- Holds the inner end of a carbon tube that carries two rotors of a drone, and passes their load to a sheet-metal pan.
- Datum: the craft's centre at the height of the tube's axis; x runs out along the tube, z up.
- Tube: 40 mm outside, 38 inside, starting at x = 127. Two 4.5 mm power leads and a 3 mm loom pass from the pan into it.
- Pan floor: top at z = -49.5, ending at x = 100, with M4 studs at x = 91, y = ±11. Two pan lips, at 45 degrees to x, have their tops at z = -15 and lie 84 to 99 mm from the centre; M3 threads sit 92 mm out, 28 and 42 mm along each lip.
- Battery tray: underside at z = -12, ending at x = 112; one M3 screw comes down at x = 106, at y = -16.5 on two of the craft's four brackets and at y = 16.5 on the other two. The same part serves all four.
- Load: 60 N up at x = 600, or 30 N there and 249 mm to one side.
- A moulded shell rises outside, from z = -52 at x = 101 through -43 at 132 to -24 at 163. Round the tube it opens into a hollow neck, 63 mm inside. Stay clear of both.
- 400 a year.

The tube brings 60 N × 453 mm = 27 N·m about the middle of its seat. A sleeve 40 mm long turns that into a couple of about 1 kN, which peaks at about 2.5 MPa on the glue. It is 44 mm outside and bored to 40.2, for a glue gap of 0.1 mm all round.

Sleeve, foot, deck and wings lie at different heights and angles. Milling that from solid would waste most of the block, so I cast it in A356 by lost wax and age it to T6. Two cheeks, 2 mm thick and 40 mm apart, join the sleeve to a 3 mm foot and a 3 mm deck. The wings spread the load onto both lips, which also resists twist when one rotor stops.

A 29 x 24 mm window between the cheeks lets the leads into the tube. The flanges left beside it stop the tube at x = 127. The tube's seat and all screw holes are cut in one jig, so they don't depend on the casting's accuracy.

The part in CadQuery (millimetres):

```python
"""Root bracket."""

import math
import cadquery as cq

BOND = 0.1  # glue gap
TUBE_D = 40
CAST_R = 1  # in the castings' inside corners
BELLY_Z = -54
LEAD_IN = 0.5
SPAR_START = 127  # from the centre
LEG_SPACER = (4.3, 8, 3)  # bore, outside and height of the spacers that hold the pan above the shell's underside at BELLY_Z
PAN_T = 1.5
PAN_HALF = 84
PAN_CORNER = 100
PAN_LIP = 15
LIP_SCREW_X, LIP_SCREW_YS = 92, (28, 42)
ROOT_W, ROOT_WALL, ROOT_L, ROOT_CORE_D = 44, 2, 40, 39  # the bracket's width, and its sleeve for the spar
ROOT_FOOT_X, ROOT_WEB_X, ROOT_DECK, ROOT_PLATE_T = 84, 98, (97, 106), 3
ROOT_KNEE, ROOT_GUSSET_X, ROOT_WING_Y = (122, -44), 114, 22
ROOT_FLANGE, ROOT_WINDOW = (9.5, 5), (29, 24)  # width and height of each
FOOT_STUD_AT = (91, 11)
TRAY_SCREW_AT = (106, 16.5)
FLOOR_Z = BELLY_Z + LEG_SPACER[2]
BAY_Z = FLOOR_Z + PAN_T
TRAY_Z = -12
LIP_Z = TRAY_Z - ROOT_PLATE_T
CLEAR = {2: 2.4, 2.5: 2.9, 3: 3.4, 4: 4.3}  # clearance holes for screws


def on_lip(x, y, side):
    """A point of the lip on that side of a bracket, seen from the bracket: x is out from the centre, y along the lip."""
    return (x + y) / math.sqrt(2), side * (x - y) / math.sqrt(2)


WING_HOLES = [on_lip(LIP_SCREW_X, y, side) for side in (-1, 1) for y in LIP_SCREW_YS]
FOOT_HOLES, TRAY_TAPS = ([(x, side * y) for side in (-1, 1)] for x, y in (FOOT_STUD_AT, TRAY_SCREW_AT))

COUNTERSINK = 6.8  # ISO 10642 M3
ROOT_END = SPAR_START + ROOT_L
ROOT_SEAT_D = TUBE_D + 2 * BOND
WING_FROM, WING_TO = PAN_HALF + 1, PAN_HALF + PAN_LIP


def root_casting():
    """A sleeve for the spar on two cheeks; its foot stands on the pan's floor, and its wings lie on two lips. x counts from the craft's centre."""
    half, between, (deck_from, deck_to) = ROOT_W / 2, ROOT_W - 2 * ROOT_WALL, ROOT_DECK
    upright = (False, True, False)
    pocket = cq.Workplane("XY").box(2 * ROOT_L, between, 2 * ROOT_L, centered=upright).edges().fillet(CAST_R)
    gap = cq.Workplane("XY").box(2 * ROOT_L, between, ROOT_L, centered=upright)
    root = (
        cq.Workplane("XZ")
        .polyline([(ROOT_FOOT_X, BAY_Z), (PAN_CORNER, BAY_Z), ROOT_KNEE, (ROOT_END, TRAY_Z), (ROOT_END, 0), (SPAR_START, 0), (ROOT_GUSSET_X, TRAY_Z), (deck_from, TRAY_Z), (ROOT_FOOT_X, BAY_Z + ROOT_PLATE_T)])
        .close()
        .extrude(half, both=True)
        # before and behind the web
        .cut(pocket.translate((ROOT_WEB_X - 2 * ROOT_L, 0, BAY_Z + ROOT_PLATE_T)))
        .cut(pocket.translate((ROOT_WEB_X + ROOT_WALL, 0, TRAY_Z - ROOT_FLANGE[1] - 2 * ROOT_L)))
        # between the cheeks
        .cut(gap.translate((deck_from, 0, TRAY_Z)))
        .cut(gap.translate((SPAR_START, 0, -ROOT_L)))
    )

    # the cables' window; it leaves two flanges, whose ends stop the spar
    web = cq.Workplane("YZ", origin=(ROOT_WEB_X, 0, TRAY_Z - ROOT_FLANGE[1]))
    window = (
        web.center(0, -ROOT_WINDOW[1] / 2)
        .rect(*ROOT_WINDOW)
        .extrude(SPAR_START - ROOT_WEB_X)
        .edges("|X")
        .fillet(CAST_R / 2)
    )
    slot = web.rect(ROOT_W - 2 * ROOT_FLANGE[0], 3 * ROOT_FLANGE[1]).extrude(SPAR_START - ROOT_WEB_X)
    root = root.cut(window).cut(slot)

    # sleeve
    chin = math.sqrt(half**2 - TRAY_Z**2)
    sleeve = (
        cq.Workplane("YZ", origin=(SPAR_START, 0, 0))
        .moveTo(-half, TRAY_Z)
        .lineTo(-half, 0)
        .threePointArc((0, half), (half, 0))
        .lineTo(half, TRAY_Z)
        .lineTo(chin, TRAY_Z)
        .threePointArc((0, -half), (-chin, TRAY_Z))
        .close()
        .circle(ROOT_CORE_D / 2)
        .extrude(ROOT_L)
    )

    # deck and wings
    wing = [(deck_from, WING_FROM * math.sqrt(2) - deck_from), on_lip(WING_FROM, ROOT_WING_Y, 1), on_lip(WING_TO, ROOT_WING_Y, 1), (WING_TO * math.sqrt(2) - half, half), (deck_to, half)]
    deck = (
        cq.Workplane("XY", origin=(0, 0, LIP_Z))
        .polyline([(x, -y) for x, y in wing] + wing[::-1])
        .close()
        .extrude(ROOT_PLATE_T)
    )
    return root.union(sleeve).union(deck)


# the spar's seat, from the drill's point to the lead-in
seat_r = ROOT_SEAT_D / 2
seat = (
    cq.Workplane("XZ")
    .polyline([
        (SPAR_START - 0.3 * ROOT_SEAT_D, 0),
        (SPAR_START, seat_r),
        (ROOT_END - LEAD_IN, seat_r),
        (ROOT_END, seat_r + LEAD_IN),
        (ROOT_END + 1, seat_r + LEAD_IN),
        (ROOT_END + 1, 0),
    ])
    .close()
    .revolve(360, (0, 0), (1, 0))
)

tray = cq.Workplane("XY", origin=(0, 0, TRAY_Z))
foot = cq.Workplane("XY", origin=(0, 0, BAY_Z + ROOT_PLATE_T))

result = (
    root_casting()
    .cut(seat)
    .copyWorkplane(tray)
    .pushPoints(WING_HOLES)
    .cskHole(CLEAR[3], COUNTERSINK, 90)
    .copyWorkplane(foot)
    .pushPoints(FOOT_HOLES)
    .hole(CLEAR[4])
    .copyWorkplane(tray)
    .pushPoints(TRAY_TAPS)
    .hole(3, ROOT_FLANGE[1])
)
```
